- Two motor cables, 6 and 5 mm thick, reach a tilting cradle from the side. They need something firm to rest on and be tied to, so that the motion doesn't work on the motor's plugs.
- Datum: an M8 thread through the cradle's 10 mm aluminium wall; its axis is level.
- Another part lies against the wall's inner face, so nothing may come out there.
- The cables run parallel to the thread's axis, 10 mm above it, one 2 mm to the rear and one 4 mm to the front. They come from 58 mm outside the wall and turn away to the rear at 32 and 24 mm, in bends of 20 mm radius that start at 52 and 44 mm.
- Load: a few newtons in use; 50 N if someone grabs it.
- It is fitted late, with a hand tool, from outside.
- 40 a year.

A round post suits cables, since it has no edge to chafe them. I turn it from 303 stainless in one piece with its M8 stud.

At 12 mm diameter its top lies 4 mm below the cables' centre lines, so the thicker one passes 1 mm above it and a tie can draw it down. The bends start at 44 and 52 mm, so a post of 42 mm would end 2 and 10 mm short of the straight runs, and a tie would find nothing straight to hold. The post is therefore 60 mm long, which carries it under the thicker cable's straight run from 58 to 52 mm. Those 6 mm take a 5 mm tie.

The shoulder seats on the wall. A 6.3 mm relief behind it lets the thread run out, and the stud ends at 9.5 mm. A flush stud of 10 mm would leave nothing for tolerances: with 0.2 mm each on stud and wall, its end could press on the part behind before the shoulder seats. At 9.5 mm it still ends 0.5 - 0.4 = 0.1 mm inside the wall. A grab of 50 N at the tip gives 50 × 62 = 3,100 N mm, or 126 MPa in the relief, which 303 stands. Two flats, 10 mm across, take a spanner. At the tip they would lie under the tie, and their edges would chafe the cables. So they lie 8 to 15 mm from the wall, where no cable passes: the nearer one, 5 mm thick, turns away at 24 mm and so stays 21.5 mm off the wall. The end has a 1 mm chamfer.

CAD program (CadQuery, mm):

```python
"""Cable post; z is the thread's level axis and points outward, and the wall's outer face is z = 0."""

import cadquery as cq

WALL = 10
CABLE_POST_D = 12
CABLE_POST_L = 60  # reaches under the straight run of both cables
STUD_L = WALL - 0.5  # stays clear of the part behind the wall
FLATS_Z = (8, 15)  # nearer the wall than any cable

RELIEF_D = 6.3
RELIEF_W = 2


def stud_end(start, tip):
    """An M8 end behind its relief."""
    return [(RELIEF_D, start), (RELIEF_D, start - RELIEF_W), (8, start - RELIEF_W), (8, tip + 0.9), (6.2, tip)]


CABLE_POST_PROFILE = [(CABLE_POST_D - 2, CABLE_POST_L), (CABLE_POST_D, CABLE_POST_L - 1), (CABLE_POST_D, 0), *stud_end(0, -STUD_L)]


def turned(profile):
    """Revolves a profile of (diameter, z) about z."""
    return cq.Workplane("XZ").polyline([(d / 2, z) for d, z in profile]).close().revolve(360, (0, 0), (0, 1))


post = turned([(0, CABLE_POST_L), *CABLE_POST_PROFILE, (0, -STUD_L)])

# spanner flats
flats = (
    cq.Workplane("XY", origin=(0, 0, FLATS_Z[0]))
    .pushPoints([(-6, 0), (6, 0)])
    .rect(2, 14)
    .extrude(FLATS_Z[1] - FLATS_Z[0])
)

result = post.cut(flats)
```
